All plugs at the foot of our robot come together on one removable panel. It closes a window in the iron base, 660 wide and 124 high, with a flat land at least 22 mm wide round it. From the window's centre, the base has M6 threads at 71 mm above and below, six in each row at 136 mm pitch, and one at 340 mm on each side. A seal 2 mm thick lies between. The base's earth screw, an M6, stands inside behind the window and holds the power connector's earth wire.

From outside it takes a 24B power connector for 400 V (window 108 x 35, screws on 130 x 32), two M23 sockets (18 mm hole, M3 on a 20 mm square), two M16 air bulkheads, an M16 key switch and four M10 push buttons. Two circuit boards ride on its back, 170 x 110 and 150 x 70, with holes 5 mm in from their edges. Key switch and buttons reach 28 and 16 mm in from the panel's front face. Dusty hall, damp wiping.

With boards and sockets on one plate, the whole set can be wired on the bench and taken out as a unit. I make it 700 x 160 mm, which covers the land by 20 mm at the ends and 18 mm above and below.

It is laser cut from 3 mm S235 and painted. Three millimetres give the sockets' M3 screws six turns of thread, so they need no nuts behind.

Power connector, sockets and air stand together at one end, and the boards fill the rest. The boards sit 9 mm behind the plate on pressed-in standoffs, in reamed 4.2 mm holes. The buttons reach deeper than that, so they can't stand in front of a board: they go in a row 42 mm above the centreline, and the smaller board is lowered 18 mm to pass under them. The key switch stands in the gap between the boards. Fourteen 6.6 mm holes match the base.

The panel carries 400 V and people touch it; paint and seal part it from the base, and screw heads on paint are no sure earth. So an M6 stud, 16 mm long, is welded to its back for an earth wire to the base. It stands in the gap between the boards, 60 mm below the key switch and at least 20 mm clear of either board. Its thread and a spot of plate 20 mm across round it are masked when the panel is painted, and stay bare. The base's earth screw is taken by the connector's wire, and each earth wire needs a screw of its own: I ask the base's designer for a second M6 thread beside it, 14 mm deep, with bare iron round it too. Until the base has it and the wire is on, the panel isn't earthed and mustn't be made live.

The part in CadQuery (millimetres):

```python
"""Connector panel."""

import cadquery as cq

CLEAR = {3: 3.4, 4: 4.5, 5: 5.5, 6: 6.6, 8: 9, 10: 11, 12: 13.5, 16: 17.5, 20: 22, 24: 26}
PANEL_W, PANEL_H = 700, 160
M23_SCREWS, M23_HOLE, M23_SCREW = 20, 18, 3
HOOD_24B_SCREWS, HOOD_24B_WINDOW = (130, 32), (108, 35)
MEASURING_BOARD = (170, 110)
BRAKE_BOARD = (150, 70)


def corners(x, y, at=(0, 0)):
    return [(at[0] + i * x, at[1] + j * y) for i, j in ((1, 1), (-1, 1), (-1, -1), (1, -1))]


def rim_screws(width, length, count, at=(0, 0)):
    """Round a gasketed cover: so many along each long edge, and one in the middle of each short one."""
    return [*((at[0] + width * (k / (count - 1) - 0.5), at[1] + j * length / 2) for k in range(count) for j in (-1, 1)), *((at[0] + i * width / 2, at[1]) for i in (-1, 1))]


PANEL_SCREWS = rim_screws(PANEL_W - 20, PANEL_H - 18, 6)


def square(pitch, at=(0, 0)):
    return corners(pitch / 2, pitch / 2, at)


def board_screws(length, width, at=(0, 0)):
    return corners(length / 2 - 5, width / 2 - 5, at)


SHEET_T = 3
PANEL_HOOD, PANEL_SOCKETS, PANEL_AIR = (-250, 0), [(-150, 25), (-150, -25)], [(-105, 25), (-105, -25)]
PANEL_KEY, PANEL_BUTTONS = (122, 42), [(160 + 40 * k, 42) for k in range(4)]
MEASURING_AT, BRAKE_AT = (10, 0), (220, -18)
PANEL_EARTH, EARTH_STUD_L = (122, -18), 16  # M6 weld stud on the back; the plate stays bare round it, 20 across

hood_window = (
    cq.Workplane("XY", origin=(*PANEL_HOOD, 0))
    .rect(*HOOD_24B_WINDOW)
    .extrude(SHEET_T)
    .edges("|Z")
    .fillet(3)
)
earth_stud = cq.Workplane("XY", origin=(*PANEL_EARTH, 0)).circle(3).extrude(-EARTH_STUD_L)

result = (
    cq.Workplane("XY")
    .rect(PANEL_W, PANEL_H)
    .extrude(SHEET_T)
    .edges("|Z")
    .fillet(8)
    .cut(hood_window)
    .faces(">Z")
    .workplane(origin=(0, 0, SHEET_T))
    .pushPoints(PANEL_SCREWS)
    .hole(CLEAR[6])
    .pushPoints(corners(HOOD_24B_SCREWS[0] / 2, HOOD_24B_SCREWS[1] / 2, PANEL_HOOD))
    .hole(CLEAR[4])
    .pushPoints(PANEL_SOCKETS)
    .hole(M23_HOLE)
    .pushPoints([s for at in PANEL_SOCKETS for s in square(M23_SCREWS, at)])
    .hole(M23_SCREW)
    .pushPoints([*PANEL_AIR, PANEL_KEY])
    .hole(16.5)
    .pushPoints(PANEL_BUTTONS)
    .hole(10.3)
    .pushPoints(board_screws(*MEASURING_BOARD, MEASURING_AT) + board_screws(*BRAKE_BOARD, BRAKE_AT))
    .hole(4.2)
    .union(earth_stud)
)
```
